The weighing surface of a pocket scale, which users see, touch and wipe. Beads, jewellery and powder go on it, up to 500 g with a bowl.

It is taped to a flat aluminium plate, 87.6 x 112.1 x 1.5 mm with 3 mm corners, and should centre itself on that plate and hide its edge. Measured from the middle of the plate's top:
- a hollow for the plate's screws, 13.4 x 18.4 mm and 2.7 mm deep, lies 20 mm to the left and gives no support;
- the shut cover is 1.6 mm above;
- the case stands 46.2 mm to either side and 59 mm behind, and the console 60.5 mm in front;
- nothing may hang below the plate's underside, since the free travel there is needed.

Requirements: at least 100 x 80 mm of surface, little weight, no sharp edges, and no rust from damp hands. 200,000 a year.

The plate below carries the load, so this can be a skin: brushed 304 stainless steel, 0.4 mm thick, which resists damp hands and weighs about 34 g. Over the hollow it bridges 13.4 mm by itself, and 5 N there bends it by only about 0.01 mm. It leaves 1.2 mm under the shut cover.

It is blanked from strip and its edge drawn down all round, with the burr underneath. The outside is 90 x 114.5 mm. The bends have an inner radius of 0.8 mm and begin where the plate ends, so they centre the pan without a jig.

The edge reaches 1.3 mm below the plate's top. That covers most of the 1.5 mm edge and stops 0.2 mm short of its underside, so no travel is lost. Outer corners have a 3 mm radius, over seven sheet thicknesses, so the metal draws round them without tearing.

The part in CadQuery (millimetres):

```python
"""Pan. Origin: the middle of its underside."""

import cadquery as cq

PAN_W = 90
PAN_L = 114.5
PAN_R = 3
PAN_T = 0.4
PAN_SKIRT = 1.7
PAN_BEND = 0.8


def pan_form(inset, depth):
    return (
        cq.Workplane("XY", origin=(0, 0, -depth))
        .box(
            PAN_W - 2 * inset,
            PAN_L - 2 * inset,
            depth + PAN_T - inset,
            centered=(True, True, False),
        )
        .edges("|Z")
        .fillet(PAN_R - inset)
        .faces(">Z")
        .edges()
        .fillet(PAN_BEND + PAN_T - inset)
    )


pan = pan_form(0, PAN_SKIRT - PAN_T).cut(pan_form(PAN_T, PAN_SKIRT - PAN_T))

result = pan
```
